Inside a pellet hopper, a leaning disk carries single pellets to an outlet. This part keeps all other pellets away from that outlet.

- Datum: hopper axis, z = 0 at the rim; x right, y to the rear.
- Hopper bore: 63.4 mm.
- Disk top: a plane crossing the axis at z = −37.7 and rising 45° to the front. It turns both ways.
- Outlet: 6.5 mm across, centred at x −12.5, y −24.8 on that plane.
- Pellets: 3.2 mm across, 2.4 mm high. In a pocket they lie flush with the disk, or stand out 0.8 mm if on edge.
- The wall has an upright dovetail groove at front left, 45° between −x and −y: 6.6 mm wide at the bore, 1.2 mm deep, 45° flanks, from the rim down to z = −11.3.
- The closed lid reaches down to z = −5 with a ring 2.5 mm wide, 0.3 mm from the bore.
- Comes out by hand for washing in water or ethanol.
- 300 a year.

The gap over the disk does the sorting. It has to exceed the 0.8 mm by which a pellet on edge stands out, and stay under the 2.4 mm of a loose one. I set it at 1.6 mm, midway.

The part is a solid wedge. Its underside follows the disk at 45°, and its flat top is at z = −5.3, just under the lid's ring. Inside that ring a few pellets may stay on top after filling. In plan it runs from x = −3 to the left wall, which covers the outlet with 9.5 mm to spare on the right of its centre. The inner edge runs obliquely to the wall.

A dovetail 6 mm wide and 6 mm long drops into the groove with 0.2 mm play and lands on its lower end, which fixes the gap. The lid then leaves it 0.3 mm to rise, so it needs no screw and lifts out by hand.

PA12 powder printing suits the slanted faces and needs no tool. Built on its flat top, the dovetail comes out true.

The part in build123d (millimetres):

```python
"""Wiper. Origin: on the bench, in the middle of the feeder's front face; the hopper's axis stands at x = 12.5, y = 54.5, and its rim at z = 83. It drops into its groove after the disk is in."""

from math import cos, radians, sin, sqrt
from build123d import *

PLAY = 0.3  # between printed faces that slide
FUNNEL = 1
HOPPER_X, HOPPER_Y, MITRE_Z, TILT = 12.5, 54.5, 61, 45
HOPPER_BORE = 63.4
RIM_TOP = 83
FLOOR_DOWN = 13.5
WIPER_GAP = 1.6  # above the disk: more than a pellet on edge stands out, less than a loose one is thick
WIPER_PLAN = ((-3, -28.5), (-3, -23.5), (-32, -13), (-32, -28.5))  # from the hopper's middle
TENON_TURN, TENON_W, TENON_DEPTH, TENON_L, TENON_PLAY = 225, 6, 1.2, 6, 0.2  # its dovetail in the tower's wall; the lid keeps it down
SPIGOT_H = 5
DISK_T = 2
DISK_GAP = 0.4
AXIS = Vector(0, sin(radians(TILT)), cos(radians(TILT)))
MITRE_AT = Vector(HOPPER_X, HOPPER_Y, MITRE_Z)
FLOOR = Plane(MITRE_AT - AXIS * FLOOR_DOWN, x_dir=(1, 0, 0), z_dir=AXIS)  # its y runs downhill
DISK = FLOOR.offset(DISK_GAP)
WIPER_TOP = RIM_TOP - SPIGOT_H - PLAY
TENON = Plane(Location((HOPPER_X, HOPPER_Y, WIPER_TOP - TENON_L), (0, 0, TENON_TURN)))


def outline(plane, points):
    """A closed outline on a plane, facing the way the plane does."""
    area = sum(a[0] * b[1] - b[0] * a[1] for a, b in zip(points, [*points[1:], points[0]]))
    with BuildSketch(plane) as sketch:
        Polygon(*(points if area > 0 else points[::-1]), align=None)
    return sketch.sketch


def tenon(play):
    """The wiper's dovetail, with x outward from the hopper's middle; with play, its groove."""
    wall, half = HOPPER_BORE / 2, TENON_W / 2 + play * sqrt(2)
    side = [(wall - FUNNEL, half), (wall, half), (wall + TENON_DEPTH - TENON_PLAY + play, half + TENON_DEPTH - TENON_PLAY + play)]
    return side + [(x, -y) for x, y in reversed(side)]


with BuildPart() as wiper:
    top = Plane((HOPPER_X, HOPPER_Y, WIPER_TOP))
    with BuildSketch(top):
        Polygon(*WIPER_PLAN, align=None)
        Circle(HOPPER_BORE / 2 - TENON_PLAY, mode=Mode.INTERSECT)
    extrude(amount=-HOPPER_BORE / 2)
    split(bisect_by=DISK.offset(DISK_T + WIPER_GAP), keep=Keep.TOP)
    extrude(outline(TENON, tenon(0)), TENON_L)

result = wiper.part
```
